Grippers are changed often on this 3 kg robot arm. The part between the last reducer and the gripper has to survive that. All heights are from the tool face, z = 0, with the arm behind it.

- Tool side with the holes of ISO 9409-1-31.5-4-M5: four M5 on a 31.5 mm circle, a Ø20 H7 centring bore 6 mm deep, and a Ø5 H7 pin hole on the same circle, on −y.
- Arm side: reducer output Ø50, face at z = −13.5, eight M3 threads on a 44 mm circle at ±15° about the cross axes, and a hole for a 3 mm locating pin on that circle, on +x.
- A fixed nose cap, 69 mm across, ends at z = −16 around the output.
- Peak torque 16 N m; turns ±400°.
- Nothing may stand proud of the tool face.
- 300 pieces a year, used in dust and splashes.

Repeated tool changes wear threads and the centring bore, so I choose C45 steel over aluminium. The piece is round, so it is turned, then drilled, and blackened, which hardly changes the fits.

The M5 threads run right through the 13.5 mm between tool face and reducer. The eight M3 heads sink 7 mm, well below the face, and still clamp 6.5 mm of steel. Each carries 16/0.022/8 = 91 N at peak, which friction holds. Between the tool's pin hole and the nearest head seats 2.4 mm of metal remains.

The outside is 55 mm. A rim reaches 2 mm back over the Ø50 output and centres the flange on it. It ends 0.5 mm short of the nose cap, a narrow gap that keeps coarse dirt from the joint. The locating pin is pressed 4.5 mm into the back, and a mark on the rim shows the zero.

The part in build123d (millimetres):

```python
"""Tool flange."""

import math
from collections import namedtuple
from build123d import *

HAND = 100  # wrist centre to the flange face
LEAD = 0.5  # lead-in chamfer of bores and spigots
PITCH = {3: 0.5, 4: 0.7, 5: 0.8, 6: 1, 8: 1, 12: 1, 16: 1.5}
CLEAR = {3: 3.4, 4: 4.5, 5: 5.5, 6: 6.6}
SUNK = {3: 6.72, 4: 8.96}  # head of an ISO 10642 screw
DOWEL = 3
DOWEL_IN = 4.5
DOWEL_GRIP = 0.01
MARK, MARK_L = 1.5, 6  # width of a zero mark, and its length down a rim
Reducer = namedtuple("Reducer", "kind size ratio rated od flange pcd n screw cover_d cover out_d out_z out_pcd out_n in_d in_z bore grams")
REDUCERS = {"J1": Reducer("hollow", 25, 80, 63, 110, 10, 102, 12, 4, 85, 7, 85, 24, 77, 16, 42, -31.5, 29, 1440),
            "J2": Reducer("high-torque", 25, 80, 82, 110, 10, 102, 12, 4, 85, 6, 85, 38, 77, 16, 14, -21, 0, 1660),
            "J3": Reducer("high-torque", 17, 80, 29, 80, 8, 74, 12, 3, 60, 7, 60, 30, 54, 16, 14, -19, 0, 750),
            "J4": Reducer("hollow", 17, 50, 16, 80, 8, 74, 12, 3, 60, 7, 60, 30, 54, 16, 32, -26.5, 19, 630),
            "J5": Reducer("flat cup", 14, 80, 5.4, 55, 8, 49, 8, 3, 36, 1.5, 31, 23.5, 25, 8, 8, -9.5, 0, 350),
            "J6": Reducer("compact", 14, 50, 5.4, 64, 12, 57, 8, 3, 36, 2, 50, 25.5, 44, 8, 16, -7.2, 0, 450)}
PAIR_ANGLE = 15  # the J6 screws stand in pairs about the cross axes
J6_SEAT, ADAPTER_T = 51, 10  # wrist centre to the adapter plate behind the last reducer, and that plate's thickness
FLANGE_D, FLANGE_T = 55, 15.5
FLANGE_PCD, FLANGE_BORE, FLANGE_BORE_L, FLANGE_PIN = 31.5, 20, 6, 5  # ISO 9409-1-31.5-4-M5
WAYS = {"X": Vector(1, 0, 0), "Y": Vector(0, 1, 0), "Z": Vector(0, 0, 1)}
CUT = Mode.SUBTRACT


def way(side):
    return WAYS[side[1]] * (1 if side[0] == "+" else -1)


def level(axis, h):
    """The plane square to an axis at h. Its sketches read (y, z), (x, z) or (x, y)."""
    return {"X": Plane.YZ.offset(h), "Y": Plane.XZ.offset(-h), "Z": Plane.XY.offset(h)}[axis]


def point(axis, h, at):
    return Vector({"X": (h, *at), "Y": (at[0], h, at[1]), "Z": (*at, h)}[axis])


def seat(side, h, at=(0, 0)):
    """A place on a face, with z out of that face."""
    return Location(Plane(point(side[1], h, at), WAYS["Y" if side[1] == "X" else "X"], way(side)))


def polar(r, angle, centre=(0, 0)):
    return centre[0] + r * math.cos(math.radians(angle)), centre[1] + r * math.sin(math.radians(angle))


def ring(pcd, n, centre=(0, 0)):
    """A bolt circle that straddles the axes."""
    return [polar(pcd / 2, (k + 0.5) * 360 / n, centre) for k in range(n)]


def pairs(pcd):
    return [polar(pcd / 2, quarter + s * PAIR_ANGLE) for quarter in (0, 90, 180, 270) for s in (-1, 1)]


def stroke(width, start, end):
    with BuildSketch() as sketch:
        with Locations(((start[0] + end[0]) / 2, (start[1] + end[1]) / 2)):
            SlotCenterToCenter(math.dist(start, end), width, rotation=math.degrees(math.atan2(end[1] - start[1], end[0] - start[0])))
    return sketch.sketch


def figure(*points):
    """A closed outline; a third number rounds that corner."""
    area = sum(a[0] * b[1] - a[1] * b[0] for a, b in zip(points, points[1:] + points[:1]))
    with BuildSketch() as sketch:
        Polygon(*(p[:2] for p in (points if area > 0 else points[::-1])), align=None)
        for p in points:
            if len(p) > 2 and p[2]:
                fillet(sketch.vertices().sort_by_distance((*p[:2], 0))[0], p[2])
    return sketch.sketch


def pad(sketch, axis, start, end, mode=Mode.ADD):
    extrude(level(axis, start) * sketch, abs(end - start), dir=WAYS[axis] * math.copysign(1, end - start), mode=mode)


def spin(profile, axis="Z", at=(0, 0), mode=Mode.ADD):
    """Revolves (radius, place) points about an axis."""
    radial = WAYS["Z" if axis == "X" else "X"]
    revolve(Plane(point(axis, 0, at), radial, radial.cross(WAYS[axis])) * figure(*profile), Axis(point(axis, 0, at), WAYS[axis]), mode=mode)


Cut = namedtuple("Cut", "name kind side top floor size at", defaults=[((0, 0),)])


def hole_profile(cut):
    """Radius and depth of a round feature."""
    deep, r = abs(cut.top - cut.floor), cut.size / 2
    if cut.kind == "bore":
        return [(r + LEAD, 0), (r, LEAD), (r, deep)]
    if cut.kind == "tap":
        core, drilled = r - PITCH[cut.size] / 2, deep + 2 * PITCH[cut.size]
        return [(r, 0), (r, deep), (core, deep), (core, drilled)]
    if cut.kind == "pin":
        return [(r, 0), (r, deep), (r - 0.1, deep), (r - 0.1, deep + 0.6)]
    if cut.kind == "sink":
        r = CLEAR[cut.size] / 2
        return [(SUNK[cut.size] / 2, 0), (r, SUNK[cut.size] / 2 - r), (r, deep)]
    return [(r, 0), (r, deep)]


def machine(cuts):
    for cut in cuts:
        if cut.kind in ("pocket", "mark"):
            pad(stroke(cut.size, *cut.at) if cut.kind == "mark" else cut.size, cut.side[1], cut.top, cut.floor, CUT)
            continue
        steps = hole_profile(cut)
        tool = Solid.revolve(Face(Wire.make_polygon([(0, 0, 0), *((r, 0, -z) for r, z in steps), (0, 0, -steps[-1][1])])), 360, Axis.Z)
        add([tool.moved(seat(cut.side, cut.top, at)) for at in cut.at], mode=CUT)


def rim_mark(name, side, top, r, angle, centre=(0, 0)):
    """A zero mark down a rim of this radius, from the face beside it."""
    return Cut(name, "mark", side, top, top + (MARK_L if side[0] == "-" else -MARK_L), MARK, [polar(r + k, angle, centre) for k in (2, -0.2)])


J6_FLANGE_X = J6_SEAT + ADAPTER_T
J6_OUT = J6_FLANGE_X + REDUCERS["J6"].out_z
FLANGE_WEB, FLANGE_SINK = HAND - J6_OUT, 7
FLANGE_PROFILE = [(FLANGE_D / 2 - 0.3, -FLANGE_T), (FLANGE_D / 2, 0.3 - FLANGE_T), (FLANGE_D / 2, -LEAD), (FLANGE_D / 2 - LEAD, 0), (FLANGE_BORE / 2 + LEAD, 0), (FLANGE_BORE / 2, -LEAD),
                  (FLANGE_BORE / 2, -FLANGE_BORE_L), (FLANGE_BORE / 2 - 2, -FLANGE_BORE_L), (FLANGE_BORE / 2 - 2, -FLANGE_WEB), (REDUCERS["J6"].out_d / 2, -FLANGE_WEB),
                  (REDUCERS["J6"].out_d / 2, 0.3 - FLANGE_T), (REDUCERS["J6"].out_d / 2 + 0.3, -FLANGE_T)]
FLANGE_CUTS = [Cut("tool threads", "tap through", "+Z", 0, -FLANGE_WEB, 5, ring(FLANGE_PCD, 4)), Cut("tool pin hole", "ream", "+Z", 0, -FLANGE_WEB, FLANGE_PIN, [(0, -FLANGE_PCD / 2)]),
               Cut("screw holes", "drill", "+Z", 0, -FLANGE_WEB, CLEAR[3], pairs(REDUCERS["J6"].out_pcd)), Cut("head seats", "spot", "+Z", 0, -FLANGE_SINK, 6, pairs(REDUCERS["J6"].out_pcd)),
               Cut("dowel hole", "pin", "-Z", -FLANGE_WEB, DOWEL_IN - FLANGE_WEB, DOWEL - DOWEL_GRIP, [(REDUCERS["J6"].out_pcd / 2, 0)]), rim_mark("J6 zero mark", "-Z", -FLANGE_T, FLANGE_D / 2, 90)]
profile = FLANGE_PROFILE
cuts = FLANGE_CUTS

with BuildPart() as piece:
    spin(profile)
    machine(cuts)

result = piece.part
```
